An air cylinder stands upright beside a robot's lifting arm with its rod down. Design the plate it stands on, which also carries the absorber for the arm's upper end.

Plan positions are from the arm's guide line (x along the beam, y across). The plate hangs under a block end that spans x -44 to 20, y -56 to -40, with M8 threads at x -32 and 0, y -48. Cylinder axis: 60, -32; barrel 36 mm, nose M24 x 2, 22 mm long, thin nut 8 mm high. Absorber: M14 x 1.5 at 29, -42.

The moving arm passes alongside: a rail at x ±7.5 reaching forward to y -28.5, and a member at x ±30 reaching to y -16.

The cylinder works with 355 N; the absorber pushes up with 1.25 kN. 300 a year.

Everything here hangs off one side of the block, so the plate is a short cantilever with a notch for the arm. It is milled from 6061 bar.

Thickness follows from the cylinder's nose: 22 mm of thread less the 8 mm nut leaves 14 mm. I use 12 mm, which leaves 2 mm of thread showing. It also gives the absorber's M14 thread eight turns.

Toward the arm the edge runs at y -31, 2.5 mm clear of the moving rail. From there it slopes out to y -12 at x 36 to carry the whole barrel, and passes the member's corner by over 3 mm. An 8 mm radius eases the inner corner.

The weakest section is at the nearer M8 screw, with 18 mm of width left. There the cylinder's 355 N x 60 mm gives 49 MPa, and the absorber's 1.25 kN x 29 mm gives 84 MPa. Both together would make 133 MPa, against 240 MPa at yield. That is on the safe side, since the block backs the plate out to x 20 against a push from below. The nose hole is 24.5 mm, so the cylinder can align itself.

The model, in build123d:

```python
"""Cylinder seat. x and y are from the arm's guide line; z is the height above the moulding machine's platen, so the underside lies at 425."""

import math
from functools import cache
from itertools import product as every
from typing import NamedTuple
from build123d import *

RIGHT, LEFT, BACK, FRONT, UP, DOWN = (Vector(v) for v in ((1, 0, 0), (-1, 0, 0), (0, 1, 0), (0, -1, 0), (0, 0, 1), (0, 0, -1)))
CUT = Mode.SUBTRACT


class Bolts(NamedTuple):
    """A screwed joint: thread, length, the way the screws are driven, the seats of their heads, and the length that they clamp."""
    size: int
    length: int
    way: Vector
    seats: list
    grip: float
    kind: str = "Screw"


class Fold(NamedTuple):
    """Bent sheet: the axis of its bends, one face of its section (the metal lies to the left), thickness, and extent along the axis."""
    axis: str
    line: list
    t: float
    span: tuple


class Ram(NamedTuple):
    """An air cylinder. Its front shoulder is z = 0; out is the shoulder to the rod's thread, drawn in; nose is the thread that it is mounted by."""
    bore: int
    stroke: int
    length: int
    rod: int
    out: int
    thread: int
    nose: int = 22


def grid(*axes):
    """All points of a rectangular pattern; each coordinate is a number or a row of numbers."""
    return [Vector(p) for p in every(*([a] if isinstance(a, (int, float)) else a for a in axes))]


def mid(span):
    return (span[0] + span[1]) / 2


PITCH = {3: 0.5, 4: 0.7, 5: 0.8, 6: 1, 8: 1.25, 10: 1.5, 12: 1.75}
CLEARANCE = {3: 3.4, 4: 4.5, 5: 5.5, 6: 6.6, 8: 9, 12: 13.5}
COUNTERBORE = {3: 6.5, 4: 8, 5: 10, 6: 11, 8: 15}
NOSE_PLAY = 0.5
HEAVY_PLATE = 6.35
LIFT = 425
SLIDE_Z = (557, 569)
CHEEK_X, CHEEK_Y, CHEEK_Z = (-44, 20), (-56, -40), (437, SLIDE_Z[0])
SEAT_Z, SEAT_EDGE = (425, CHEEK_Z[0]), {1: 81, -1: 86}
SEAT_BOLTS = Bolts(8, 25, UP, grid((-32, 0), mid(CHEEK_Y), SEAT_Z[0]), 12)
LIFTER, LIFTER_AT = {1: Ram(32, LIFT, 518, 12, 45, 34, 24), -1: Ram(25, LIFT, 518, 10, 45, 34)}, (60, -32)
UP_DAMPER_AT = (29, -42)
OUTRIGGER = Fold("z", [(139, 217), (SEAT_EDGE[-1], 217, 8), (SEAT_EDGE[-1], -102, 8), (172, -102)], HEAVY_PLATE, (422, 460))
OUTRIGGER_BOLTS = Bolts(5, 16, LEFT, grid(SEAT_EDGE[-1] + OUTRIGGER.t, (-52, -18), mid(SEAT_Z)), OUTRIGGER.t)


def outline(*loops):
    """A sketch from corners (a, b) or (a, b, radius); further loops are holes."""
    faces = []
    for loop in loops:
        with BuildSketch() as sketch:
            Polygon(*[p[:2] for p in loop], align=None)
            for a, b, radius in (p for p in loop if len(p) == 3):
                fillet(sketch.vertices().sort_by_distance((a, b, 0))[0], radius)
        faces.append(sketch.sketch)
    return faces[0] - faces[1:] if faces[1:] else faces[0]


def section_plane(axis, span):
    """Sketches across x read (y, z), across y (x, z), across z (x, y)."""
    return {"x": Plane.YZ.offset(min(span)), "y": Plane.XZ.offset(-max(span)), "z": Plane.XY.offset(min(span))}[axis]


def prism(axis, sketch, span, mode=Mode.ADD):
    plane = section_plane(axis, span)
    extrude(plane * (outline(sketch) if isinstance(sketch, list) else sketch), abs(span[1] - span[0]), dir=plane.z_dir, mode=mode)


def boss(d, spots, way, length, mode=Mode.ADD):
    with Locations(*(Plane(Vector(p), z_dir=way) for p in spots)):
        Cylinder(d / 2, length, align=(Align.CENTER, Align.CENTER, Align.MIN), mode=mode)


def drill(d, spots, way, depth):
    boss(d, spots, way, depth, CUT)


def thread(size, spots, way, depth):
    """Blind tapped holes; the core hole runs on for two pitches."""
    drill(size, spots, way, depth)
    drill(round(size - PITCH[size], 1), spots, way, depth + 2 * PITCH[size])


def clear(bolts, sink=0, depth=None):
    drill(CLEARANCE[bolts.size], bolts.seats, bolts.way, depth or bolts.grip)
    if sink:
        drill(COUNTERBORE[bolts.size], bolts.seats, -bolts.way, sink)


def tap(bolts, through=0):
    mouths = [p + bolts.way * bolts.grip for p in bolts.seats]
    if through:
        drill(bolts.size, mouths, bolts.way, through)
    else:
        thread(bolts.size, mouths, bolts.way, math.ceil(bolts.length - bolts.grip + 1.6 * PITCH[bolts.size]))


def seat(hand):
    edge = SEAT_EDGE[hand]
    with BuildPart() as part:
        prism("z", [(CHEEK_X[0], -58, 3), (edge, -58, 1), (edge, -12, 1), (36, -12, 3), (26, -31, 8), (CHEEK_X[0], -31, 3)], SEAT_Z)
        clear(SEAT_BOLTS)
        for d, spot in ((LIFTER[hand].nose + NOSE_PLAY, LIFTER_AT), (14, UP_DAMPER_AT)):  # the last is M14 x 1.5
            drill(d, [(*spot, SEAT_Z[0])], UP, SEAT_BOLTS.grip)
        if hand < 0:
            tap(OUTRIGGER_BOLTS)
    return part.part


@cache
def make_cylinder_seat():
    return seat(1)


result = make_cylinder_seat()
```
